To measure travel, a robot reads twelve teeth inside each wheel's hub with two reflective sensors. Design the outline of the circuit board that carries them.

Datum: on the wheel's axis, midway between two M2 screws at x ±14.5; y points outward into the wheel, z up.

- The board's top face lies at z −7.6 against a carrier, and it is clamped there by the screws. It also carries their nuts, whose spigots are 2.8 thick.
- Two crescents on the carrier, 1 high, take the board's ends. They begin at x ±17.2 and are hollowed to a radius of 3.75 about the screws.
- The teeth end at radius 12.4 and begin at y 16.6. Turning spokes begin at y 25.4.
- The sensors are 2 high, hang from the underside at y 20.2 and must look at the teeth from less than 2 away.
- A four-way socket on the underside faces inward. Its two tab lands span 12.2 and reach y −4.

A screw pulls with up to 6 N. Forty boards a year, used indoors.

The sensors' distance sets the thickness. From the top face at 7.6, a board of 1.2 and sensors of 2 come to 10.8 under the axis, which leaves 1.6 to the teeth. It is a normal etched FR4 board, routed to shape by the board service.

The outline has three parts. Two arms, 7.2 wide with round ends, reach the screws and have holes of 3.0 for the nuts' spigots. Their ends sit in the carrier's crescents with a play of 0.15. A tongue 12 wide runs out to y 24, past the sensors and 1.4 short of the spokes. Its lower corners lie at most 10.7 from the axis, so it clears the teeth too. A heel 14 wide extends inward to y −6.35, because the socket's lands are wider than the tongue and reach past the arms' edge.

The corners where these parts meet have a radius of 1, for the router.

CAD program (FreeCAD, mm):

```python
"""Encoder board. z runs down from its top face, which lies 7.6 under the wheel's axis."""

import FreeCAD as App
import Part
from FreeCAD import Vector

ROUTER_R = 1
BRACKET_W = 12.7
BRACKET_HOLES = 29
ENCODER_T = 1.2
ARM_W, TONGUE_W, TONGUE_Y = 7.2, 12, 24
HEEL_W = 14  # carries the socket's two solder tabs
NUT_HOLE = 3
BRACKET_SCREWS = [(s * BRACKET_HOLES / 2, 0) for s in (-1, 1)]


def encoder_outline():
    """Two arms for the screws, a tongue that carries the sensors into the wheel, and a heel for the socket."""
    x, r = BRACKET_HOLES / 2, ARM_W / 2
    slot = Part.Wire([
        Part.LineSegment(Vector(-x, -r, 0), Vector(x, -r, 0)).toShape(),
        Part.Arc(Vector(x, -r, 0), Vector(x + r, 0, 0), Vector(x, r, 0)).toShape(),
        Part.LineSegment(Vector(x, r, 0), Vector(-x, r, 0)).toShape(),
        Part.Arc(Vector(-x, r, 0), Vector(-x - r, 0, 0), Vector(-x, -r, 0)).toShape(),
    ])
    arms = Part.Face(slot).extrude(Vector(0, 0, ENCODER_T))
    tongue = Part.makeBox(TONGUE_W, TONGUE_Y, ENCODER_T, Vector(-TONGUE_W / 2, 0, 0))
    heel = Part.makeBox(HEEL_W, BRACKET_W / 2, ENCODER_T, Vector(-HEEL_W / 2, -BRACKET_W / 2, 0))
    outline = arms.multiFuse([tongue, heel]).removeSplitter()
    corners = [
        e for e in outline.Edges
        if e.BoundBox.ZLength > ENCODER_T / 2 and abs(e.CenterOfMass.x) < TONGUE_W
    ]
    return outline.makeFillet(ROUTER_R, corners)


board = encoder_outline()
for x, y in BRACKET_SCREWS:
    board = board.cut(Part.makeCylinder(NUT_HOLE / 2, ENCODER_T + 2, Vector(x, y, -1)))

result = board
Part.show(result)
```
